Please design the fixed fin of a 2.1 m mapping aircraft. y runs aft, z up, x to the left of the middle.

The tail cone's back falls from z 147 at y 930 to about 125 at y 1205. It has a recess 6 deep for the fin, and two openings into its hollow: y 978 to 1002, down to z 120, and y 1091 to 1132, down to z 108. The rudder hangs on y 1154 from z 135 to 359 and swings 25 degrees each way. Its three hinges, at z 167, 233 and 315, have T-shaped leaves 13 deep, 2 thick and 6 high, with a bar of 8. A servo holder, 50 high, 55 long and 18 deep, is centred at y 1069, z 195, with its rim 12 to the right of the middle; its lead goes down into the cone by a third opening, y 1054 to 1064.

A gust pushes 18 N sideways, 130 above the root. Enclosed air must escape in a climb. It sits far aft, so every gram counts. 2,000 a year.

Far aft, a solid fin is weight the battery has to balance, so this one is hollow. A shut mould can't free a closed hollow; the left face ahead of the rudder is therefore a separate panel, and this piece is moulded in bead foam with its inside open.

The walls are 5 mm, and two upright webs of 5 mm keep the skin from sinking. The fin is 27 mm thick near the root. There 18 N x 130 mm, shared between skins 22 mm apart, puts 106 N on each. Ahead of the rudder a skin is 163 mm long, and the servo's pocket takes 55 mm out of the right one: on the 108 x 5 mm that are left, 106 N makes 0.2 MPa. That is near what light bead foam bears in compression, so the servo holder must be glued in all round. It then bridges the gap, and the stress falls to about 0.13 MPa.

The foot follows the cone's recess and spreads a little onto its back. Two tongues go down through the cone's openings and stop the fin from rocking. Behind, slots take the hinge leaves. Foam is left all round the servo's pocket, which opens to the right, and a slot leads its wires down.

Grooves in the seam, 4 mm wide, join every cell to the cone through the rear web and the tongues, so the fin breathes.

CAD program (build123d, mm):

```python
"""Fin."""

import math
from bisect import bisect
from collections import namedtuple
from functools import cache
from itertools import accumulate
from build123d import *

DRAFT = 1.0
WALL = 1.5  # injection mouldings
SHEET = 1
EDGE = 3.0  # trailing edges of foam
LENGTH, NOSE_JOINT, NOSE_Z = 1248, 38, 86
TAIL_FRONT = 905
BODY = [
    (NOSE_JOINT, 36, 50, 122, NOSE_Z, 2.0, 2.0),
    (60, 49, 42, 134, 87, 2.15, 2.2),
    (100, 65, 33, 150, 88, 2.4, 2.6),
    (142, 76, 26, 160, 88, 2.5, 2.9),
    (190, 85, 22, 167, 88, 2.6, 3.2),
    (240, 91, 20, 172, 88, 2.7, 3.4),
    (320, 95, 19, 175, 90, 2.8, 3.6),
    (420, 96, 19, 175, 92, 3.0, 3.7),
    (520, 90, 19, 172, 95, 3.2, 3.7),
    (590, 84, 20, 169, 97, 3.2, 3.6),
    (680, 76, 27, 164, 98, 3.2, 3.4),
    (766, 67, 34, 158, 98, 3.1, 3.2),
    (TAIL_FRONT, 53, 45, 149, 98, 3.0, 3.0),
    (1040, 40, 56, 139, 97, 2.8, 2.8),
    (1188, 26, 69, 128, 96, 2.6, 2.6),
    (1225, 21, 74, 122, 95, 2.4, 2.4),
    (1242, 13, 81, 110, 95, 2.2, 2.2),
    (LENGTH, 3, 91, 98, 94.5, 2.0, 2.0),
]
CAMBERED = [(0, 0.3, 0.3), (0.004, 0.39, 0.22), (0.0125, 0.466, 0.165), (0.025, 0.556, 0.126), (0.05, 0.675, 0.08), (0.1, 0.82, 0.036), (0.15, 0.913, 0.013), (0.2, 0.965, 0.002),
            (0.3, 1, 0), (0.4, 0.974, 0), (0.5, 0.9, 0), (0.6, 0.782, 0), (0.7, 0.628, 0), (0.8, 0.446, 0), (0.9, 0.235, 0), (1, 0, 0)]
EVEN = [(share, half, -half) for share, half in [(0, 0), (0.004, 0.09), (0.0125, 0.158), (0.025, 0.218), (0.05, 0.296), (0.1, 0.39), (0.15, 0.445), (0.2, 0.478),
                                                 (0.3, 0.5), (0.4, 0.484), (0.5, 0.445), (0.6, 0.39), (0.7, 0.318), (0.8, 0.228), (0.9, 0.122), (1, 0)]]
FIN_FOOT = [(100, 940, 1209, 31), (135, 950, 1208, 30), (148, 963, 1207, 29), (163, 979, 1205, 27.5), (182, 990, 1203, 27)]
FIN = [FIN_FOOT[-1], (362, 1036, 1188, 20)]
FIN_FLARE = [(-14, 952, 1211, 37), (0, 952, 1211, 37), (12, 973, 1204, 26)]  # the foot spreads onto the cone; its stations are heights above the cone's back
FIN_MARKS, FIN_MARK = (148, 307), (7, 2, 1)  # shallow marks in both faces over the fin's rear web: heights; length, width and depth
FIN_TIP = [FIN[-1], (378, 1042, 1187, 18.5), (390, 1054, 1186, 14), (397, 1076, 1185, 8), (399, 1110, 1185, 4)]
RIB = 5
TAIL_SKIN = 5
FIN_DEEP = 6
FIN_ROOM, FIN_ROOM_ENDS, FIN_WEBS = (140, 361, 1137), (8, 25), (1054, 1096)  # floor, roof and rear wall; foam behind the leading and ahead of the trailing edge; upright webs
BREATHER, FIN_BREATHERS, WEB_BREATHERS = 4, (996, 1115), (144, 230)  # the tail's cells breathe in a climb: width, stations in the fin's tongues, heights in its rear web
RUDDER_Y = 1154
RUDDER_FOOT = 135
RUDDER_TOP = 359
RUDDER_HINGES = (32, 98, 180)
RUDDER_HORN = 77
FIN_FACE = 13
LEAF = 13
LEAF_HIGH = 6
LEAF_THICK = 2
LEAF_BAR = 8
HORN_HIGH, HORN_POST, HORN_PLATE, BACKING = 12, 14, (6, 22, 16), (8, 21, 20, 1.3, 4.3)  # backing plate: from, to, width, thin and thick end
ARM_RADIUS, LINK, BALL_WIDE, BALL_REACH, ROD_ENTRY = 17, 94, 5, 14, 7
SERVO = (27.4, 13, 26, 6.4)
ARM_TOP = 6.5
ARM_THICK = 2
HOLDER = (50, 55)
HOLDER_X = -17
HOLDER_DEEP = 16.5
LEAD_NOTCH = 10


def between(rows, at):
    """The row at a station, on curves that pass through the given rows and never overshoot them."""
    steps = [b[0] - a[0] for a, b in zip(rows, rows[1:])]
    rates = [[(v - u) / h for u, v in zip(a, b)] for a, b, h in zip(rows, rows[1:], steps)]
    slopes = [rates[0], *([2 * p * q / (p + q) if p * q > 0 else 0 for p, q in zip(a, b)] for a, b in zip(rates, rates[1:])), rates[-1]]
    k = min(max(bisect([row[0] for row in rows], at) - 1, 0), len(steps) - 1)
    t, h = (at - rows[k][0]) / steps[k], steps[k]
    return tuple((1 + 2 * t) * (1 - t) ** 2 * a + t * (1 - t) ** 2 * h * p + t * t * (3 - 2 * t) * b + t * t * (t - 1) * h * q
                 for a, b, p, q in zip(rows[k], rows[k + 1], slopes[k], slopes[k + 1]))


def spread(rows, count, start=None, end=None):
    """So many rows at even steps along the skin, since a loft through uneven sections bulges."""
    start, end = start or rows[0][0], end or rows[-1][0]
    fine = [between(rows, start + (end - start) * k / 600) for k in range(601)]
    run = [0, *accumulate(math.hypot(b[0] - a[0], max(abs(v - u) for u, v in zip(a[1:4], b[1:4]))) for a, b in zip(fine, fine[1:]))]
    return [fine[0], *(fine[bisect(run, run[-1] * k / (count - 1))] for k in range(1, count - 1)), fine[-1]]


def lean(depth, angle=DRAFT):
    return abs(depth) * math.tan(math.radians(angle))


def foil(leading, trailing, thick, table=EVEN, base=0.0, rise=0.0):
    """Points of an aerofoil, from the trailing edge over the top, round the nose and back."""
    def point(share, ordinate, face):
        blunt = EDGE * max(share - 0.3, 0) / 0.7 * ((face > 0) if table is CAMBERED else face / 2)
        return leading + (trailing - leading) * share, base + thick * ordinate + blunt + rise * share ** 2
    return [point(s, upper, 1) for s, upper, _ in table[::-1]] + [point(s, lower, -1) for s, _, lower in table[1:]]


def foil_steps():
    return [-math.sqrt(row[0]) for row in CAMBERED[::-1]] + [math.sqrt(row[0]) for row in CAMBERED[1:]]


def foil_wire(plane, points):
    spots = [plane.from_local_coords(p) for p in points]
    return Wire([Edge.make_spline(spots, parameters=foil_steps()), Edge.make_line(spots[-1], spots[0])])


def foil_thickness(row, y, table=EVEN):
    leading, trailing, thick = row
    share = (y - leading) / (trailing - leading)
    _, upper, lower = between(table, share)
    return thick * (upper - lower) + EDGE * max(share - 0.3, 0) / 0.7


def blend(first, last, station):
    share = (station - first[0]) / (last[0] - first[0])
    return tuple(a + (b - a) * share for a, b in zip(first, last))


def oblong(u0, u1, v0, v1, radius=0):
    return [(u0, v0, radius), (u1, v0, radius), (u1, v1, radius), (u0, v1, radius)]


def centred(size, radius=0, middle=(0, 0)):
    return oblong(middle[0] - size[0] / 2, middle[0] + size[0] / 2, middle[1] - size[1] / 2, middle[1] + size[1] / 2, radius)


def outline(corners, inset=0.0):
    """A closed wire through corners (u, v, radius), listed anticlockwise, drawn in by inset."""
    points, bends = [Vector(u, v) for u, v, _ in corners], []
    for before, point, after, (_, _, radius) in zip([points[-1], *points], points, [*points[1:], points[0]], corners):
        come, go = (point - before).normalized(), (after - point).normalized()
        turn = math.atan2(come.cross(go).Z, come.dot(go))
        inward = Vector(-come.Y - go.Y, come.X + go.X).normalized()
        point += inward * (inset / math.cos(turn / 2))
        radius = max(radius - math.copysign(1, turn) * inset, 0.2) if radius else 0
        back, rise = radius * abs(math.tan(turn / 2)), math.copysign(radius * (1 / math.cos(turn / 2) - 1), turn)
        bends.append((point - come * back, point + inward * rise, point + go * back, radius))
    edges = []
    for (start, middle, end, radius), following in zip(bends, [*bends[1:], bends[0]]):
        if radius:
            edges.append(Edge.make_three_point_arc(start, middle, end))
        edges.append(Edge.make_line(end, following[0]))
    return Wire(edges)


def drafted(plane, corners, depth, draft=DRAFT, inset=0.0):
    """A prism that stands on a plane and narrows by its draft."""
    if not draft:
        return Solid.extrude(plane * Face(outline(corners, inset)), plane.z_dir * depth)
    return Solid.make_loft([plane * outline(corners, inset), plane.offset(depth) * outline(corners, inset + math.copysign(lean(depth, draft), draft))], ruled=True)


def parted(plane, corners, depth, draft=DRAFT, inset=0.0):
    """A prism that narrows both ways from its parting plane."""
    ends = inset + lean(depth, draft)
    return Solid.make_loft([plane.offset(-depth) * outline(corners, ends), plane * outline(corners, inset), plane.offset(depth) * outline(corners, ends)], ruled=True)


def side_plane(x=0.0):
    """Sketches on it are drawn in y and z."""
    return Plane.YZ.offset(x)


def level(z):
    return Plane.XY.offset(z)


X, Y, Z = Vector(1, 0, 0), Vector(0, 1, 0), Vector(0, 0, 1)
SIDES = (1, -1)  # left, right


def sided(vector, side):
    vector = Vector(vector)
    return Vector(side * vector.X, vector.Y, vector.Z)


def place(origin, x=X, z=Z, side=1):
    """Where a piece stands on either side, if it is symmetric about its own XZ plane."""
    return Location(Plane(sided(origin, side), x_dir=sided(x, side), z_dir=sided(z, side)))


def fin_wire(row):
    return foil_wire(Plane((0, 0, row[0]), (0, 1, 0), (0, 0, 1)), foil(*row[1:]))


@cache
def fin_foot():
    front, rear = (Vector(0, y, between(BODY, y)[3]) for y in FIN_FLARE[0][1:3])
    sloped = lambda row: Plane(front + Z * row[0], x_dir=rear - front, z_dir=X.cross(rear - front))
    flare = Solid.make_loft([foil_wire(sloped(row), foil(row[1] - front.Y, row[2] - front.Y, row[3])) for row in FIN_FLARE], ruled=True)
    return Solid.make_loft([fin_wire(row) for row in spread(FIN_FOOT, 20)]).fuse(flare).solid()


@cache
def fin_skin():
    tip = Solid.make_loft([fin_wire(row) for row in spread(FIN_TIP, 20)])
    return Solid.make_loft([fin_wire(row) for row in FIN], ruled=True).fuse(fin_foot(), tip).solid()


Hinge = namedtuple("Hinge", "origin along aft out length")
Linkage = namedtuple("Linkage", "holder servo arm shaft balls sockets rod screws nuts horn backing horn_screw")


def rudder_hinge():
    return Hinge(Vector(0, RUDDER_Y, RUDDER_FOOT), Z, Y, -X, RUDDER_TOP - RUDDER_FOOT)


def leaves(hinge, stations, facing=1):
    return [place(hinge.origin + hinge.along * station, hinge.aft, hinge.out * facing) for station in stations]


def linkage(hinge, station, face, skin, wedge, through):
    """Servo, rod and horn of one surface. face, skin: from the hinge line out to the servo cover and to the horn's seat; wedge: that seat's slope; through: the surface's thickness at the horn."""
    along, aft, out = hinge.along, hinge.aft, hinge.out
    origin, beside = hinge.origin + along * station, (BALL_WIDE + ARM_THICK) / 2
    horn_aft, horn_out = (a * math.cos(wedge) + b * math.sin(wedge) for a, b in ((aft, -out), (out, aft)))
    horn = origin + out * skin - along * beside
    horn_ball = horn + horn_out * HORN_HIGH + along * beside
    sunk = SHEET + HOLDER_DEEP - SERVO[1] / 2
    rise = face - sunk + ARM_RADIUS - (horn_ball - origin).dot(out)
    arm_ball = horn_ball + out * rise - aft * math.sqrt(LINK ** 2 - rise ** 2)
    shaft, way = arm_ball - out * ARM_RADIUS, (horn_ball - arm_ball).normalized()
    case = shaft - along * (ARM_TOP + BALL_WIDE / 2)
    backing = horn - horn_out * (through - (BACKING[3] + BACKING[4]) / 2)
    return Linkage(holder=place(shaft + aft * (SERVO[0] / 2 - SERVO[3]) + out * (sunk - SHEET), along, out), servo=place(case, -aft, along), arm=place(case, out, along), shaft=shaft,
                   balls=[place(ball, way, along) for ball in (arm_ball, horn_ball)], sockets=[place(arm_ball, way, along), place(horn_ball, -way, along)],
                   rod=place(arm_ball + way * (BALL_REACH - ROD_ENTRY), along, way),
                   screws=[place(ball + along * (BALL_WIDE / 2), way, along) for ball in (arm_ball, horn_ball)],
                   nuts=[place(ball - along * (BALL_WIDE / 2 + ARM_THICK), aft, -along) for ball in (arm_ball, horn_ball)],
                   horn=place(horn, horn_aft, horn_out), backing=place(backing, horn_aft, -horn_out), horn_screw=place(backing + horn_aft * HORN_POST - horn_out * 1.2, horn_aft, -horn_out))


@cache
def rudder_linkage():
    row = blend(*FIN, RUDDER_FOOT + RUDDER_HORN)[1:]
    front, middle, rear = (foil_thickness(row, RUDDER_Y + y) for y in (HORN_PLATE[0], HORN_POST, HORN_PLATE[1]))
    slope = (front - rear) / 2 / (HORN_PLATE[1] - HORN_PLATE[0])
    return linkage(rudder_hinge(), RUDDER_HORN, FIN_FACE, middle / 2 + slope * HORN_POST, math.atan(slope), middle)


def leaf_slots(leaves, way, through=False):
    """Slots for the T-shaped leaves, and room for the knuckles; way is -1 on the fixed side."""
    floor, half, bar = -30 if through else -LEAF_HIGH / 2, LEAF_THICK / 2, LEAF_BAR / 2
    tee = [(0, -half, 0), (LEAF - 2, -half, 0), (LEAF - 2, -bar, 0), (LEAF, -bar, 0), (LEAF, bar, 0), (LEAF - 2, bar, 0), (LEAF - 2, half, 0), (0, half, 0)]
    knuckle = drafted(level(-30), oblong(-3, 6, -3.1, 3.1) if way < 0 else oblong(-3, 3.8, -3.6, 3.6), 60, 0)
    slot = drafted(level(floor), tee, 30 - floor, 0).fuse(knuckle)
    return [leaf * Rot(0, 0, 90 - 90 * way) * slot for leaf in leaves]


def hinge_wedge(hinge, lead, bevel, gap, draft, start=0.0):
    """All that lies behind a hinge line, between the ends of its surface."""
    wires = []
    for height in (-30, 0, 30):
        front, end = lead + math.copysign(lean(height, bevel), bevel), gap + math.copysign(lean(height, draft), draft)
        spots = [(front, start + end), (120, start + end), (120, hinge.length - end), (front, hinge.length - end)]
        wires.append(Wire.make_polygon([hinge.origin + hinge.out * height + hinge.aft * a + hinge.along * b for a, b in spots]))
    return Solid.make_loft(wires, ruled=True)


def surface_gap(hinge, start=0.0):
    return hinge_wedge(hinge, -1, -DRAFT, 0, -DRAFT, start)


def fin_root(grow=0.0):
    """The fin's side view down to its seat in the cone, with two tongues."""
    seat = lambda y: (y, between(BODY, y)[3] - FIN_DEEP, 0)
    corners = [seat(930), seat(975), (978, 120, 2), (1002, 120, 2), seat(1005), seat(1088), (1091, 108, 2), (1132, 108, 2), seat(1135), (1215, 118, 0), (1215, 420, 0), (930, 420, 0)]
    return parted(side_plane(), corners, 20, DRAFT, -grow)


def fin_wire_slot():
    y = rudder_linkage().holder.position.Y - LEAD_NOTCH
    return drafted(side_plane(), oblong(y - 2, y + 2, 112, 175), -20, 0)


def fin_room():
    """The hollow of the fin, less its webs and a wall round the servo's pocket and its lead."""
    (floor, roof, rear), (nose, tail) = FIN_ROOM, FIN_ROOM_ENDS
    rows = [blend(*FIN, z) for z in (floor - 5, roof + 5)]
    inside = Solid.make_loft([fin_wire((z, leading + nose, trailing - tail, thick - 2 * TAIL_SKIN)) for z, leading, trailing, thick in rows], ruled=True)
    _, y, z = (rudder_linkage().holder * Pos(HOLDER_X, 0)).position
    ahead, behind, below, above = (middle + way * (size / 2 + TAIL_SKIN + 0.3) for middle, size in ((y, HOLDER[1]), (z, HOLDER[0])) for way in (-1, 1))
    front, back = (fin_wire_slot().center().Y + way * (2.3 + TAIL_SKIN) for way in (-1, 1))
    plan = parted(side_plane(), [(950, floor, 0), (front, floor, 3), (front, below, 3), (ahead, below, 5), (ahead, above, 5), (behind, above, 5), (behind, below, 5), (back, below, 3), (back, floor, 3),
                                 (rear, floor, 3), (rear, roof, 3), (950, roof, 0)], 20)
    webs = [parted(side_plane(), oblong(y - RIB / 2, y + RIB / 2, foot, roof + 5), 21, -DRAFT) for y, foot in zip(FIN_WEBS, (z, floor - 5))]
    return Compound(plan.cut(*webs).solids()) & inside


def fin_breathers():
    """Grooves in the seam lead from every cell into the cone: through the rear web, and down through both tongues."""
    down = [oblong(y - BREATHER / 2, y + BREATHER / 2, FIN_FOOT[0][0], FIN_ROOM[0] + BREATHER) for y in FIN_BREATHERS]
    across = [centred((2 * RIB, BREATHER), 0, (FIN_WEBS[-1], z)) for z in WEB_BREATHERS]
    return [parted(side_plane(), corners, BREATHER / 2, 3) for corners in down + across]


def fin_marks():
    long, wide, deep = FIN_MARK
    face = lambda z: foil_thickness(between([*FIN_FOOT, FIN[-1]], z)[1:], FIN_WEBS[-1]) / 2
    return [drafted(side_plane(side * (face(z) - deep)), centred((long, wide), 0.5, (FIN_WEBS[-1], z)), side * 5, -DRAFT) for z in FIN_MARKS for side in SIDES]


def fin_seam():
    """The left face of the fin ahead of the rudder is a panel."""
    return drafted(side_plane(), oblong(900, RUDDER_Y + 4, 90, RUDDER_TOP + 8), 20)


@cache
def whole_fin():
    hinge = rudder_hinge()
    with BuildPart() as fin:
        add(fin_skin())
        add(fin_root(), mode=Mode.INTERSECT)
        add(surface_gap(hinge), mode=Mode.SUBTRACT)
        add([*leaf_slots(leaves(hinge, RUDDER_HINGES), -1), fin_wire_slot(), *fin_room().solids(), *fin_marks(),
             drafted(Plane(rudder_linkage().holder).offset(4), centred(HOLDER, 3, (HOLDER_X, 0)), -4 - HOLDER_DEEP - WALL, DRAFT, -lean(4) - 0.05)], mode=Mode.SUBTRACT)
        add(fin_breathers(), mode=Mode.SUBTRACT)
    return fin.part


with BuildPart() as fin:
    add(whole_fin())
    add(fin_seam(), mode=Mode.SUBTRACT)

result = fin.part
```
